- Holds 8 litres of crop spray under a drone's body. It must not take more, must drain to its outlet, and should calm sloshing as the drone pitches.
- Datum: the floor's centre; heights upward, y to the rear.
- Four 22 mm lugs are welded under the floor at (±145, ±65) mm.
- The outlet neck needs a 40 mm hole at the centre, in a flat face 10 mm below the floor.
- The filler neck needs a 92 mm hole at y = 258 mm, in a flat face 70 mm up and at least 106 mm across.
- Ceiling: two crossing arches of 225 mm radius, one spanning left to right and one front to rear, crowned 112 and 111 mm up.
- Metal brackets stand at both sides: 186 mm from the centre at 15 mm height, leaning inward by 21° as they rise.
- Load: 8 kg of liquid, four times that on landing.
- Farm chemicals, sun; 500 a year.

A closed, rounded hollow at 500 a year suits rotational moulding: it needs no core and only a simple tool. HDPE stands farm chemicals and welds to lugs and necks of the same plastic. For the sun it must be a UV-stabilised grade, since plain HDPE turns brittle outdoors. The wall is 3 mm.

The body is 344 × 396 mm. Its crown follows the two arches, with a valley toward each corner where the ceiling drops, and peaks 106 mm above the floor.

The filler sits on a spout at the rear, 36 mm below the crown. When liquid reaches the spout's roof, the air above can't escape. The shell encloses about 10 litres, and I estimate it brim full at 8; the first tank must be measured.

A conical sump, 10 mm deep and 180 mm across, leads to the outlet. Four hollow ribs rise 47 mm from the floor on the diagonals, against sloshing. They have rounded ends and lean 5° a side, so the part leaves the mould. The two neck holes are cut afterwards.

The part in CadQuery (millimetres):

```python
"""Tank. The brief's datum, the underside of the floor, lies at z = 251."""

import math
import cadquery as cq

TANK_X, TANK_Y, TANK_FULLNESS, TANK_WALL = 172, 198, 4.5, 3
TANK_FLOOR, TANK_BELT, TANK_TOP, TANK_ARCH_R = 251, 266, 357, 205
TANK_ROWS = [(0.86, 244), (0.945, 251), (0.975, 254), (0.993, 259), (1, 266), (0.995, 278), (0.98, 296), (0.955, 314), (0.915, 331), (0.86, 344), (0.79, 352), (0.7, 356), (0.55, 357), (0.12, 357)]
TANK_CREASE = 0.05
SUMP_R, SUMP_FLAT, SUMP_Z = 90, 32, 241
BAFFLE_R, BAFFLE_W, BAFFLE_TOP = (112, 164), 26, 298       # hollow ribs in the floor, against sloshing
OUTLET_HOLE = 40
FILLER_HOLE = 92
FILLER_Y, SPOUT_R, SPOUT_L, SPOUT_TOP = 258, 63, 100, 321     # liquid shuts the spout's roof and traps the air in the crown, so the tank is brim full with 8 litres


def sin(degrees):
    return math.sin(math.radians(degrees))


def cos(degrees):
    return math.cos(math.radians(degrees))


def tan(degrees):
    return math.tan(math.radians(degrees))


def outline(corners, inset=0):
    """A polygon from counterclockwise corners (x, y) or (x, y, radius), moved inward by inset. Corners at x = 0 stay on the axis."""
    points, rounds = [], []
    for before, here, after in zip([corners[-1], *corners], corners, [*corners[1:], corners[0]]):
        a = math.degrees(math.atan2(here[1] - before[1], here[0] - before[0]))
        b = math.degrees(math.atan2(after[1] - here[1], after[0] - here[0]))
        shift = inset / (1 + cos(b - a))
        x = here[0] - shift * (sin(a) + sin(b)) if here[0] else 0
        y = here[1] + shift * (cos(a) + cos(b))
        points.append((x, y))
        if len(here) > 2:
            rounds.append((x, y, here[2] - inset if sin(b - a) > 0 else here[2] + inset))
    shape = cq.Sketch().polygon([*points, points[0]])
    for x, y, radius in rounds:
        shape = shape.vertices(cq.selectors.NearestToPointSelector((x, y, 0))).fillet(radius).reset()
    return shape


def round_body(corners, inset=0):
    """A solid of revolution about z from corners (r, z) or (r, z, radius), inset from all faces."""
    return cq.Workplane("XZ").placeSketch(outline(corners, inset)).revolve(360, (0, 0, 0), (0, 1, 0))


def between(rows, x):
    """The row at x, on a curve through the rows that never overshoots them."""
    k = max(i for i in range(len(rows) - 1) if rows[i][0] <= x or i == 0)
    rates = [[(v - u) / (b[0] - a[0]) for u, v in zip(a, b)] for a, b in zip(rows, rows[1:])]
    slopes = [rates[0], *([2 * p * q / (p + q) if p * q > 0 else 0 for p, q in zip(a, b)] for a, b in zip(rates, rates[1:])), rates[-1]]
    h = rows[k + 1][0] - rows[k][0]
    t = (x - rows[k][0]) / h
    return [(1 + 2 * t) * (1 - t) ** 2 * a + t * (1 - t) ** 2 * h * p + t * t * (3 - 2 * t) * b + t * t * (t - 1) * h * q
            for a, b, p, q in zip(rows[k], rows[k + 1], slopes[k], slopes[k + 1])]


def steps(start, end, count):
    return [start + (end - start) * k / (count - 1) for k in range(count)]


def tank_point(angle, share, z):
    """A point of the tank's skin. Its crown is two crossing arches, which leave a valley toward each corner."""
    c, s = cos(angle), sin(angle)
    rise = max(z - TANK_BELT, 0) / (TANK_TOP - TANK_BELT)
    reach = share * (1 - TANK_CREASE * rise * sin(2 * angle) ** 12) / (abs(c) ** TANK_FULLNESS + abs(s) ** TANK_FULLNESS) ** (1 / TANK_FULLNESS)
    x, y = TANK_X * c * reach, TANK_Y * s * reach
    aside = abs(x * y) / (x**8 + y**8) ** (1 / 8)
    return cq.Vector(x, y, z - rise * aside**2 / (2 * TANK_ARCH_R))


def tank_body(inset=0):
    runs = [0]
    for (a, za), (b, zb) in zip(TANK_ROWS, TANK_ROWS[1:]):
        runs.append(runs[-1] + math.hypot((b - a) * TANK_Y, zb - za))
    rows = [(run, *row) for run, row in zip(runs, TANK_ROWS)]
    rings = []
    for run in steps(0, runs[-1], 38):
        here, before, after = (between(rows, run + d)[1:] for d in (0, -1, 1))
        ring = []
        for a in range(0, 360, 6):
            outward = (tank_point(a + 1, *here) - tank_point(a - 1, *here)).cross(tank_point(a, *after) - tank_point(a, *before))
            ring.append(tank_point(a, *here) - outward.normalized() * inset)
        rings.append(ring)
    for ring, z in ((rings[0], TANK_ROWS[0][1] + inset), (rings[-1], TANK_TOP - inset)):
        ring[:] = [cq.Vector(p.x, p.y, z) for p in ring]
    wires = [cq.Wire.assembleEdges([cq.Edge.makeSpline(ring, periodic=True, parameters=list(range(len(ring) + 1)))]) for ring in rings]
    below = cq.Workplane(origin=(0, 0, TANK_FLOOR + inset)).rect(3 * TANK_X, 3 * TANK_Y).extrude(-TANK_FLOOR)
    return cq.Workplane(obj=cq.Solid.makeLoft(wires)).cut(below)


def baffle_form(inset=0):
    """The hollow of a baffle along x, with round ends and a flared foot."""
    half, reach = BAFFLE_W / 2, (BAFFLE_R[1] - BAFFLE_R[0]) / 2
    side = [(half + 12, TANK_FLOOR - 6), (half + 12, TANK_FLOOR - 4), (half, TANK_FLOOR + 1, 7), (half - (BAFFLE_TOP - TANK_FLOOR) * tan(5), BAFFLE_TOP, 6)]
    section = outline(side + [(-c[0], *c[1:]) for c in side[::-1]], -inset)
    half_section = outline([(0, TANK_FLOOR - 6), *side, (0, BAFFLE_TOP)], -inset)
    start = cq.Workplane("YZ", origin=(-reach, 0, 0))
    end = start.placeSketch(half_section).revolve(180, (0, 0, 0), (0, 1, 0))
    return (
        cq.Workplane("YZ", origin=(-reach, 0, 0))
        .placeSketch(section)
        .extrude(2 * reach)
        .union(end)
        .union(end.rotate((0, 0, 0), (0, 0, 1), 180))
    )


def tank_form(inset=0):
    """The tank as a full body, with its sump, four baffles and, at the rear, its filler spout."""
    radius, bottom = SPOUT_R - inset, TANK_BELT - 7 + inset
    spout = (
        cq.Workplane(origin=(0, FILLER_Y - SPOUT_L / 2, bottom))
        .placeSketch(cq.Sketch().rect(2 * radius, 2 * radius + SPOUT_L).vertices().fillet(radius - 1).reset())
        .extrude(SPOUT_TOP - inset - bottom, taper=2)
        .faces("|Z").edges().fillet(7 - inset)
    )
    edge = 2 * SUMP_R - SUMP_FLAT
    sump = round_body([(0, SUMP_Z), (SUMP_FLAT, SUMP_Z), (edge, 2 * TANK_FLOOR - SUMP_Z), (edge, TANK_FLOOR + 30), (0, TANK_FLOOR + 30)], inset)
    form = tank_body(inset).union(spout).union(sump)
    baffle = baffle_form(inset).translate((sum(BAFFLE_R) / 2, 0, 0))
    for angle in (45, 135, 225, 315):
        form = form.cut(baffle.rotate((0, 0, 0), (0, 0, 1), angle))
    return form


tank = tank_form().cut(tank_form(TANK_WALL))
for place, d in (((0, FILLER_Y, SPOUT_TOP), FILLER_HOLE), ((0, 0, SUMP_Z), OUTLET_HOLE)):
    tank = tank.cut(cq.Workplane(origin=place).cylinder(4 * TANK_WALL, d / 2))

result = tank
```
